The shaft spins a disk electrode at up to 5,000 rpm and conducts its current upward. One per analyser, 200 a year.

Heights are above the electrode's seating face:
- electrode: 12 mm body, 6 H7 register 6.5 deep, then an M4 thread 9.5 deep
- a fixed lid starts at 11, with a 12 mm bore; below it a spanner must hold the shaft
- a splash ring with a 9.82 mm bore is pressed on at 22.5 to 28.5
- lower bearing: 10 mm bore, 33 to 38, inner ring 12.9 across
- upper bearing: 6 mm bore, 77 to 83, inner ring 10.2 across, pressed down by a spring
- brass pulley: 6 mm bore from 89.5, M3 set screw at 102.5; another part fills the bore from 107

The housing's bore between the bearings is 19 mm. Torque is 0.03 N m, peaking at 0.06. The disk hangs 81 mm below the lower bearing, so run-out counts. Acid mist.

Run-out at the disk depends on how true electrode seat and bearing seats are to each other. I turn the shaft from both ends, then grind register, shoulder and bearing seats in one set-up. The steel is 316, for the mist.

It is 120 mm long. Below the seat are a 5.99 mm register, a 3 mm relief and 6 mm of M4 thread. The electrode pulls up against a ground shoulder 9.9 mm across. The nose stays at 9.9 until just before the lower bearing, so that bearing slides on freely and fits only on its 10 mm seat.

The body is 12 mm thick and bears on the lower inner ring. Under the upper bearing it steps to 8 mm, to touch that inner ring alone. Flats 8 mm across, at 2 to 8 mm, take a spanner below the lid. A 0.5 mm flat at the top takes the set screw. The peak torque gives 11 MPa in the relief.

CAD program (build123d, mm):

```python
"""Spindle shaft. Its origin is the threaded lower end, and z points up; the electrode's seating face is at z = 14."""

from build123d import *

BEARING_BORE = 6
BEARING_W = 6
NOSE_BORE = 10
NOSE_W = 5
PRELOAD = 1
RELIEF = 2
HEAD_PLATE_Z = 236
HEAD_PLATE_T = 8
HEAD_PLATE_TOP = HEAD_PLATE_Z + HEAD_PLATE_T
DECK_T = 6
DECK_GAP = 50
DECK_Z = HEAD_PLATE_TOP + DECK_GAP
DECK_TOP = DECK_Z + DECK_T
SLEEVE_Z = 246
SLEEVE_LIP = 3
LOWER_BEARING_Z, UPPER_BEARING_Z = SLEEVE_Z + SLEEVE_LIP, DECK_TOP - PRELOAD - BEARING_W
SHAFT_BODY = 12
SHAFT_TOP = 322
SHAFT_THREAD = 8
SHAFT_FLAT = 0.5
SHAFT_FLAT_L = 7
TIP_Z = 168
TIP_L = 48
REGISTER = 6
REGISTER_D = 5.99
NOSE_D = NOSE_BORE - 0.1
SHAFT_SEAT = SHAFT_THREAD + REGISTER
SHAFT_Z = TIP_Z + TIP_L - SHAFT_SEAT
SHAFT_SHOULDERS, SHAFT_STEP = (LOWER_BEARING_Z + NOSE_W - SHAFT_Z, UPPER_BEARING_Z - SHAFT_Z), (8, 2)
SPANNER, SPANNER_FLATS = 8, (SHAFT_SEAT + 2, SHAFT_SEAT + 8)  # they lie under the fixed lid, where a spanner holds the shaft


def block(x0, x1, y0, y1, z0, z1, mode=Mode.ADD):
    with Locations((x0, y0, z0)):
        Box(x1 - x0, y1 - y0, z1 - z0, align=Align.MIN, mode=mode)


def half_section(*points):
    """The section of a turned piece, by diameter and height."""
    with BuildSketch(Plane.XZ) as section:
        Polygon(*[(d / 2, z) for d, z in points], align=None)
    return section.sketch


(low, high), top = SHAFT_SHOULDERS, SHAFT_TOP - SHAFT_Z
d, thread, journal, (step, rise) = BEARING_BORE, SHAFT_THREAD, low - NOSE_W - 1, SHAFT_STEP
with BuildPart() as shaft:
    revolve(half_section((0, 0), (3, 0), (4, 0.5), (4, thread - RELIEF), (3, thread - RELIEF), (3, thread), (REGISTER_D - 1, thread), (REGISTER_D, thread + 0.5), (REGISTER_D, SHAFT_SEAT),
                         (NOSE_D, SHAFT_SEAT), (NOSE_D, journal - 0.5), (NOSE_BORE, journal), (NOSE_BORE, low), (SHAFT_BODY, low),
                         (SHAFT_BODY, high - rise), (step, high - rise), (step, high), (d, high), (d, top - 0.5), (d - 1, top), (0, top)), Axis.Z)
    block(d / 2 - SHAFT_FLAT, d, -d, d, top - SHAFT_FLAT_L, top, Mode.SUBTRACT)  # flat for the set screw
    for x in (SPANNER / 2, -SPANNER / 2 - d):
        block(x, x + d, -d, d, *SPANNER_FLATS, Mode.SUBTRACT)

result = shaft.part
```
